We need the tube that joins a razor's guard to its handle. Heights run down from the guard's underside.

The guard is 0.8 mm sheet with an octagonal hole, 5.25 mm across flats; the joint must be permanent. Above the guard, keep within 1 mm of its upper face. A neck with a 6.1 mm bore slides on the tube's outside, down to 11.7 mm. From 12.4 mm a handle sleeve takes over: its bore is 5.80 mm, and it has an inner lip at 29.4 mm on which the tube must stand. That sleeve has to turn freely on the tube while the razor is being set, and is then squeezed onto it for good. A 4.0 mm rod slides through the middle.

The tube carries 0.3 N m and about 22 N along its axis. It gets wet daily and will be nickel plated, 6 microns thick. Quantity: 200,000 a year.

The joint with the guard settles the material: C260 brass tube, ductile enough to stake, turned to size. A 5.2 mm spigot passes through the octagon. Staking swells it into the corners, so it carries torque, and turns a rim 0.35 mm high over the guard. Torsion is highest in this spigot: 300 x 2.6 / 44 mm⁴ = 18 MPa.

The outside is 6.0 mm where the neck slides, which leaves 0.05 mm a side. It steps down to 5.73 mm only after 12.1 mm, below the neck's lowest place. In the 5.80 mm sleeve that gives 0.07 mm of play, or 0.046 mm once both are plated. The sleeve can still turn for setting, yet needs little squeeze to grip.

The tube ends square at 29.4 mm on the sleeve's lip, with a 0.3 mm chamfer to lead it in. The 4.1 mm bore gives the rod 0.05 mm a side.

The part in CadQuery (millimetres):

```python
"""Inner tube, as staked.

z = 0 is the guard's underside, and z runs up; FLOOR_Z, TUBE_Z and SLEEVE_Z count from a level 8.6 mm higher.
"""

from math import cos, pi, radians, sin, tan
import cadquery as cq

GUARD_T = 0.8
FLOOR_Z = -7.8
STAKE_PLAY = 0.05
EDGE_BREAK = 0.3
TUBE_Z, TUBE_D, TUBE_BORE, TUBE_SPIGOT, TUBE_SEAT = FLOOR_Z - GUARD_T, 6, 4.1, 5.2, 5.8
RIM_W = 0.4
RIM_H = 0.35
SLIP = 0.07  # 0.046 once plated: the sleeve turns on the tube until it is squeezed onto it
SLEEVE_Z = -21
SLEEVE_BORE_L = 17


def polar(r, angle):
    return r * cos(radians(angle)), r * sin(radians(angle))


def stake_hole(spigot):
    """An octagon; staking swages the round spigot into its corners, so that the joint carries torque."""
    return [polar((spigot + STAKE_PLAY) / 2 / cos(pi / 8), 45 * (k + 0.5)) for k in range(8)]


def rim(spigot, bore, sheet, spun):
    """Profile (r, z) of a spigot through a sheet: spun over, or as turned with the same volume."""
    r, b, out = spigot / 2, bore / 2, spigot / 2 + RIM_W
    if spun:
        return [(b, sheet + RIM_H), (out, sheet + RIM_H), (out, sheet), (r, sheet), (r, 0)]
    corners = 2 * (spigot + STAKE_PLAY) ** 2 * tan(pi / 8) / pi - r ** 2
    top = sheet + (RIM_H * (out ** 2 - b ** 2) + sheet * corners) / (r ** 2 - b ** 2)
    return [(b, top), (r, top), (r, 0)]


def swaged(spigot, bore, sheet):
    """The spigot as it fills its octagonal hole."""
    return cq.Workplane("XY").polyline(stake_hole(spigot)).close().circle(bore / 2).extrude(sheet)


SEAT_R, SEAT_TOP, SEAT_END = (TUBE_SEAT - SLIP) / 2, SLEEVE_Z - TUBE_Z + EDGE_BREAK, SLEEVE_Z - TUBE_Z - SLEEVE_BORE_L
TUBE_FOOT = [(TUBE_D / 2, SEAT_TOP), (SEAT_R, SEAT_TOP - EDGE_BREAK), (SEAT_R, SEAT_END + EDGE_BREAK), (SEAT_R - EDGE_BREAK, SEAT_END)]
spun = True

tube = (
    cq.Workplane("XZ")
    .polyline([*rim(TUBE_SPIGOT, TUBE_BORE, GUARD_T, spun), (TUBE_D / 2, 0), *TUBE_FOOT, (TUBE_BORE / 2, SEAT_END)])
    .close()
    .revolve(360, (0, 0, 0), (0, 1, 0))
)
if spun:
    tube = tube.union(swaged(TUBE_SPIGOT, TUBE_BORE, GUARD_T))

result = tube
```
